- Job: back the lower third of a balloon tracker's circuit board and lead a thin aerial wire down from its foot, so that the wire does not flex at its solder joint.
- Datum: middle of the board's foot, seen from the front, x right, y up, in mm. The board's edges are at x = ±10.
- The 0.14 mm wire runs from (0, -3.5) through (-2.5, -20.5) to (-1.5, -32.5), then hangs free. It weighs 0.57 g; a launch jerk makes that 0.1 N.
- A band over the capacitor is stuck to this piece between y = 14.5 and 31: on its front out to x = -12, and on its back from x = 5 rightwards.
- A tape over the board's foot is stuck to its front down to y = -11, from x = -13 to 10.
- From there to this piece's lower end, a cover film is stuck to its front over the wire. Below y = -12.5 both have the same edges.
- Solder joints begin at y = 33.5 and stay open.
- 20 a year, in air down to -50 °C.

Adhesive PET film, 0.06 mm thick, is light and lets the wire bend gently. Its adhesive faces forward, towards board, wire and tapes, so it is laser-cut as a mirror image.

The upper part is a backing for the neighbours. It ends at y = 31, 2.5 mm short of the solder joints. It reaches past the board to between x = -12 and -13.8 on the left, which gives the band and the foot tape something to stick to. On the right it stops 0.5 mm beyond the board, since the band turns behind it there.

Below y = -12.5 only the wire and its cover need support, so the film narrows to 8.5 mm. It keeps 3 mm of film to the left of the wire where the wire comes nearest that edge. It ends at y = -33.5, just past the wire's last held point, so more than 20 mm of adhesive shares the 0.1 N pull. Whether tape alone holds the wire for weeks has to be tested.

The model, in OpenSCAD:

```openscad
// Tail.

$fn = 96;

TAIL_L = 33.5;
TAPE_T = 0.06;
BAND_TO = 31;
BAND_EDGE = -12;
FOOT_FROM = -11;
TAIL_RIM = [
    [-5.5, -12.5],
    [-5.5, -23.5],
    [-8, -TAIL_L],
    [1.6, -TAIL_L],
    [3, -23.5],
    [6.8, FOOT_FROM]
];
TAIL = concat(
    [[BAND_EDGE, BAND_TO], [-13.8, 9], [-13.3, -12.5]],
    TAIL_RIM,
    [[10, FOOT_FROM], [10.5, 9], [10.5, BAND_TO]]
);

module tape(outline) {
    linear_extrude(height = TAPE_T)
        polygon(outline);
}

tape(TAIL);
```
